In the nose of a delivery cart's box, four electronic units need a common base that can be built up on the bench. Datum: the middle of the mounts.

- Four rubber mounts, 20 mm in diameter with M6 threads on top, at x = ±68, y = ±158.
- Units, each with two 4.5 mm holes in 3 mm feet, given as (x, y):
  - computer (0, -148) and (0, 24)
  - satellite receiver (-44, 28) and (-44, 140)
  - inertial unit (59, 30) and (59, 82)
  - data radio (16, 74) and (16, 150)
- Together they weigh 1.5 kg. The computer gives off 30 W.
- Jolts of 2 g. The inertial unit must not move against the satellite receiver.
- Walls and cables leave 85 mm either way in x and 250 in y.
- Dry, closed space; undersides out of reach once fitted. 150 a year.

Since nobody can reach underneath, the units' screws need threads in the base itself. That sets the thickness: 4.76 mm gives an M4 screw nearly seven turns, so no nuts are needed.

A flat plate of 5052-H32 is enough. Even at 2 g the units press with only 30 N, and one stiff plate holds inertial unit and receiver in a fixed relation. Aluminium also spreads the computer's heat over the whole area.

The size is 160 x 340 mm with 8 mm corners. It leaves 12 mm from the centre of each mount's 6.6 mm hole to the edge and stays 5 mm inside the limits in x. The plate weighs 0.7 kg, which also steadies the light units on their rubber.

It is laser cut and then tapped, without bends. The surface is left bare because the space is dry.

CAD program (FreeCAD, mm):

```python
"""Box tray. The middle of its mounts, the brief's datum, lies at x = -338, y = 0; its underside is at z = 0."""

import FreeCAD as App
import Part
from FreeCAD import Vector

LUG_T = 4.76
CLEAR = {3: 3.4, 4: 4.5, 5: 5.5, 6: 6.6, 8: 9, 10: 11}
SIDES = (-1, 1)
TRAY_AT = (-338, 0)
TRAY_SIZE = (160, 340)
TRAY_MOUNTS = (136, 316)
COMPUTER, RTK, ATTITUDE, RADIO = (-338, -62, 110, 160, 52), (-382, 84, 64, 100, 28), (-279, 56, 40, 40, 22), (-322, 112, 48, 64, 24)
TRAY_UNITS = (COMPUTER, RTK, ATTITUDE, RADIO)


def grid_of(size, centre=(0, 0)):
    return [(centre[0] + a * size[0] / 2, centre[1] + b * size[1] / 2) for a in SIDES for b in SIDES]


def unit_screws(units):
    return [(x, y + s * (length / 2 + 6)) for x, y, _, length, _ in units for s in SIDES]


corner = Vector(TRAY_AT[0] - TRAY_SIZE[0] / 2, TRAY_AT[1] - TRAY_SIZE[1] / 2, 0)
tray = Part.makeBox(*TRAY_SIZE, LUG_T, corner)
tray = tray.makeFillet(8, [e for e in tray.Edges if e.BoundBox.ZLength > LUG_T / 2])

holes = [Part.makeCylinder(CLEAR[6] / 2, LUG_T, Vector(x, y, 0)) for x, y in grid_of(TRAY_MOUNTS, TRAY_AT)]
holes += [Part.makeCylinder(4 / 2, LUG_T, Vector(x, y, 0)) for x, y in unit_screws(TRAY_UNITS)]
tray = tray.cut(holes)

result = tray
Part.show(result)
```
